Each landing leg of a 95.5 kg drone needs a holder under the frame. Please design it for 1,600 pieces a year.

Above is a level aluminium plate, 8 mm thick, whose underside is the datum. The leg is a tube of 32 mm outside diameter, and its axis meets the datum at 32.2° from the vertical. The leg's end stops 14 mm short of the datum along that axis. It has a 5 mm cross hole 60 mm down the axis, drilled in the plane in which the leg leans.

Front and rear leg are one bent tube. A dealer must be able to change it with hand tools and use the plates again. In a 3 g landing each foot pushes up with 703 N, 114 mm to the side of the point where axis and datum meet, so the joint at the plate sees 80 N m. Mud, spray and wash water are usual.

The plates must outlast a damaged tube, so the holder is a plain sleeve: once its plate is unscrewed from the frame, it draws off the leg after one bolt. It is cut from 6061 tube, 36 mm outside and 32.2 mm inside, which leaves the leg 0.2 mm of play.

The upper end is mitred at 32.2° and so lies flat on the plate, where it is welded all round. The weld is the critical place: 80 N m on 1,650 mm³ gives 49 MPa, about half of what welded 6061 bears before it yields.

The sleeve is 105 mm long on its axis, so it covers 91 mm of the leg, nearly three diameters. This length takes the bending. The M4 bolt through the 4.5 mm cross hole only keeps the leg from sliding or turning.

Saw and drill are the only tools needed, and it is anodised after welding.

The model, in CadQuery:

```python
"""Leg sleeve. The origin is where the leg's axis meets the plate's underside; z runs up that axis, and the leg leans in the xz plane."""

import math
import cadquery as cq

CLEAR = {3: 3.4, 4: 4.5, 5: 5.5, 6: 6.6, 8: 9}
LEG_D = 32
LEG_SPLAY = 9
LEG_RAKE = 31
LEG_SLEEVE_D = 36
LEG_SLEEVE_L = 105
LEG_BOLT_AT = 60


def sin(degrees):
    return math.sin(math.radians(degrees))


def cos(degrees):
    return math.cos(math.radians(degrees))


LEG_TILT = math.degrees(math.acos(cos(LEG_RAKE) * cos(LEG_SPLAY)))


def sleeve(d, bore, z0, z1):
    return cq.Workplane("XY", origin=(0, 0, z0)).circle(d / 2).circle(bore / 2).extrude(z1 - z0)


plate_underside = cq.Plane(
    origin=(0, 0, 0),
    xDir=(cos(LEG_TILT), 0, -sin(LEG_TILT)),
    normal=(sin(LEG_TILT), 0, cos(LEG_TILT)),
)
above_plate = cq.Workplane(plate_underside).rect(100, 100).extrude(50)
bolt_hole = cq.Workplane("YZ", origin=(0, 0, -LEG_BOLT_AT)).circle(CLEAR[4] / 2).extrude(30, both=True)

tube = sleeve(LEG_SLEEVE_D, LEG_D + 0.2, -LEG_SLEEVE_L, 20).cut(above_plate).cut(bolt_hole)

result = tube
```
